The nylon wheels of a toy quadcopter spin on a fixed carbon-fibre rod, 1.5 mm thick, and a piece on each rod end must keep the wheel on and serve as its outer bearing. From the hub's outer face, a 3.55 mm bore runs 3.2 mm deep to a step, where it narrows to 1.65 mm, and the rod ends 0.5 mm below that face. A snag in play can pull the wheel outward with 10 N, yet the buyer must be able to pull the piece off to change a wheel; no oil will ever be added, and 200,000 are needed a year.

Acetal runs dry against nylon with little friction and wear, so the cap is both stop and journal. At 3.4 mm across it has 0.15 mm of running play in the hub. Being 3.3 mm long and sunk in the bore, it stands only 0.3 mm out.

The rod bottoms in a blind hole 2.5 mm deep, which sets the cap's place and so the wheel's end play. Three crush ribs in the 1.66 mm hole grip the rod, with 0.2 mm of interference across them. They flatten and spare the 0.87 mm wall, so the journal stays round. I expect them to hold about 25 N, above the 10 N of a snag but within a firm pull on the wheel's hub; this is to be tested.

The mould parts at the cap's mouth, with one core pin for hole and ribs. The gate is on the closed end, so no mark touches the running surface.

The model, in FreeCAD:

```python
"""Axle cap. A hard journal for the hub. Three ribs hold it on the rod's end with about 25 N, and let it be pulled to change a wheel.

z = 0 is the cap's mouth, 3 mm inside the hub's outer face, and z points outward to the closed end.
"""

import FreeCAD as App
import Part
from FreeCAD import Vector

CRUSH_R, CRUSH_GRIP, CRUSH_RELIEF = 0.22, 0.2, 0.08  # crush ribs: their radius, the interference across them, and the room beside them
AXLE_D = 1.5
RIBBED_BORE = AXLE_D + 2 * CRUSH_RELIEF
CAP_D = 3.4
CAP_L = 3.3
CAP_BORE_L = 2.5
CAP_RIB_L = 1.9


def crush_ribs(d, length, count):
    """Beads that a shaft flattens, so that the wall round them is spared; they run from z = 0 down to a lead-in."""
    bead = Part.makeCylinder(CRUSH_R, length, Vector(0, 0, -length))
    bead = bead.fuse(Part.makeCone(0.05, CRUSH_R, CRUSH_R, Vector(0, 0, -length - CRUSH_R)))
    bead.translate(Vector((d - CRUSH_GRIP) / 2 + CRUSH_R, 0, 0))
    return [bead.rotated(Vector(0, 0, 0), Vector(0, 0, 1), 45 + i * 360 / count) for i in range(count)]


r, bore = CAP_D / 2, RIBBED_BORE / 2
cap = Part.makeCylinder(r, CAP_L)
cap = cap.makeFillet(0.3, [e for e in cap.Edges if abs(e.CenterOfMass.z - CAP_L) < 1e-6])
cap = cap.cut(Part.makeCone(bore + 0.2, bore, 0.3))
cap = cap.cut(Part.makeCylinder(bore, CAP_BORE_L - 0.3, Vector(0, 0, 0.3)))
ribs = [rib.translated(Vector(0, 0, CAP_BORE_L + 0.1)) for rib in crush_ribs(AXLE_D, CAP_RIB_L + 0.1, 3)]

result = cap.multiFuse(ribs).removeSplitter()
Part.show(result)
```
